A punch-down terminal joins one solid copper wire, 0.40 to 0.64 thick and up to 1.5 over its insulation, to a circuit board, with no stripping, and carries 0.3 A. It stands in a plastic pocket 3.6 x 1.1 at the floor, turned 45 degrees to the wire. Measured from that floor, the wire comes to rest with its centre about 10 up, and nothing may stand higher than 14; downwards there is a hole 0.76 x 0.41 through 2 of plastic, a gap of 0.4 and a 1.2 hole in a 1.6 board, soldered beneath. One panel has 128 of them, which makes 2,560,000 a year.

To cut through insulation and stay tight for years, the terminal must be a spring, so I stamp a flat fork from phosphor bronze 0.45 thick and tin it for soldering.

The slot is 0.36 wide, under the thinnest wire. Its root lies 1.3 above the floor, so the arms are about 8.8 long up to the wire, and each is 1.57 wide. The thickest wire opens each arm by 0.14: 1.5 x 110,000 x 1.57 x 0.14 / 8.8² = 470 MPa, with about 10 N on the copper. Crossing the wire at 45 degrees will add to that, so it needs a test. Arms half as long would see four times the stress.

The mouth flares to 1.8 and takes in the thickest insulation. The stem is 0.8 wide, with barbs that bite 0.1 a side into the plastic, and its pointed end shows 1.4 below the board.

CAD program (CadQuery, mm):

```python
"""Fork contact."""

import cadquery as cq

TAIL = 3  # solder tails below the board's top
BARB = 0.08
BLOCK_FEET = 0.4  # the solder joints vent under it
FORK_T = 0.45
FORK_W = 3.5
FORK_H = 12.7
FORK_Z = 2
FORK_SLOT = 0.36
FORK_ROOT = 1.3
FORK_MOUTH = 1.8
STEM_W = 0.8
STEM_L = FORK_Z + BLOCK_FEET + TAIL
FORK_FLANK = [(0.2, -STEM_L), (STEM_W / 2, 0.5 - STEM_L), (STEM_W / 2, -1.7), (STEM_W / 2 + BARB, -1.1), (STEM_W / 2, -1.1),
              (STEM_W / 2, 0), (FORK_W / 2, 0), (FORK_W / 2, FORK_H)]
FORK_JAW = [(FORK_MOUTH / 2, FORK_H), (FORK_SLOT / 2, FORK_H - 1.2), (FORK_SLOT / 2, FORK_ROOT)]


def symmetric(half):
    """Corners on both sides of u = 0, from those on the right."""
    return [(-u, v) for u, v in reversed(half)] + half


fork = (
    cq.Workplane("XZ")
    .polyline(symmetric(FORK_FLANK + FORK_JAW))
    .close()
    .extrude(FORK_T / 2, both=True)
)

# outer corners of the fork
fork = fork.edges("|Y").edges("<X or >X").fillet(0.2)

# root of the slot
fork = (
    fork.edges("|Y")
    .edges(cq.selectors.BoxSelector((-FORK_SLOT, -FORK_T, FORK_ROOT - 0.1), (FORK_SLOT, FORK_T, FORK_ROOT + 0.1)))
    .fillet(0.15)
)

result = fork
```
